- Holds a sapphire window on the end of a ceramic pump cylinder, so that the user can watch for bubbles round a 4.5 mm piston.
- Datum: the cylinder's lapped end. The window, 12.7 x 1 mm, lies on it.
- Liquid at 7 bar acts on the window inside a seal 9 mm across. With that seal's push, the lift is 60 N at most.
- A rubber ring, 7 mm bore and 1.5 cord, backs the window's dry side.
- The plastic case round it has a pocket 25.4 across and 4.75 deep, whose floor is level with the datum.
- The case has four #4-40 threads on a 13.5 mm square, for socket screws with heads 4.65 x 2.84.
- Two larger screws at ±12.7 mm must come out past it, heads 5.74 across.
- Wiped with solvents; 600 a year.

The window must be clamped on the cylinder and not on the case. The retainer is 4.5 thick and its window pocket 0.75 deep, so it stands 0.25 off the case's floor and all the screws' force goes into the window. At 0.08 N m each screw gives about 0.08 / (0.25 x 2.84 mm) = 113 N, or 450 N for four, against 60 N of lift.

That force bears on a land between 10.4 and 12.4 mm: 450 / 36 mm² = 12.5 MPa. Acetal carries this without chipping sapphire, though creep over the years is to be tested. Inside the land, a groove 1.25 deep squeezes the ring by 17%.

The eye is 7 mm, so the whole piston shows. Counterbores 5 x 2.9 sink the screw heads, and two 6.35 notches let the larger screws pass. It is turned from rod, then drilled and notched.

The part in CadQuery (millimetres):

```python
"""Retainer, window side down. Z = 0 is its underside, 0.25 above the cylinder's lapped end."""

import cadquery as cq

INCH = 25.4
LEAD = 0.3  # lead-in chamfer of the lower outer edge and of the window's pocket
NO4_CLEAR = 3.2  # #4-40
MODULE_SCREW_Y = 12.7
MODULE_BORE_D = 6.35
RETAINER_D, RETAINER_T, RETAINER_PLAY, EYE_D = 25.4, 4.5, 0.1, 7
CLAMP_GAP = 0.25  # under the retainer, so that it meets the window and not the case
CAP_SQUARE = 13.5
CAP_BORE_D = 5
CAP_BORE_H = 2.9
WINDOW_D = INCH / 2
WINDOW_T = 1
WINDOW_SEAT_H = WINDOW_T - CLAMP_GAP
WINDOW_GROOVE_D = 10.4
WINDOW_GROOVE_H = 1.25
SIDES = (-1, 1)


def turned(*points):
    """Revolves an outline of (diameter, z) points about Z."""
    outline = cq.Workplane("XZ").polyline([(d / 2, z) for d, z in points]).close()
    return outline.revolve(360, (0, 0), (0, 1))


d = RETAINER_D - RETAINER_PLAY
seat_d = WINDOW_D + RETAINER_PLAY
groove_top = WINDOW_SEAT_H + WINDOW_GROOVE_H

retainer = turned(
    (EYE_D, RETAINER_T),
    (EYE_D, groove_top),
    (WINDOW_GROOVE_D, groove_top),
    (WINDOW_GROOVE_D, WINDOW_SEAT_H),
    (seat_d, WINDOW_SEAT_H),
    (seat_d, LEAD),
    (seat_d + 2 * LEAD, 0),
    (d - 2 * LEAD, 0),
    (d, LEAD),
    (d, RETAINER_T),
)
retainer = (
    retainer.faces(">Z")
    .workplane(origin=(0, 0, RETAINER_T))
    .rarray(CAP_SQUARE, CAP_SQUARE, 2, 2)
    .cboreHole(NO4_CLEAR, CAP_BORE_D, CAP_BORE_H)
)
retainer = (
    retainer.faces(">Z")
    .workplane(origin=(0, 0, RETAINER_T))
    .pushPoints([(0, s * MODULE_SCREW_Y) for s in SIDES])
    .hole(MODULE_BORE_D)
)

result = retainer
```
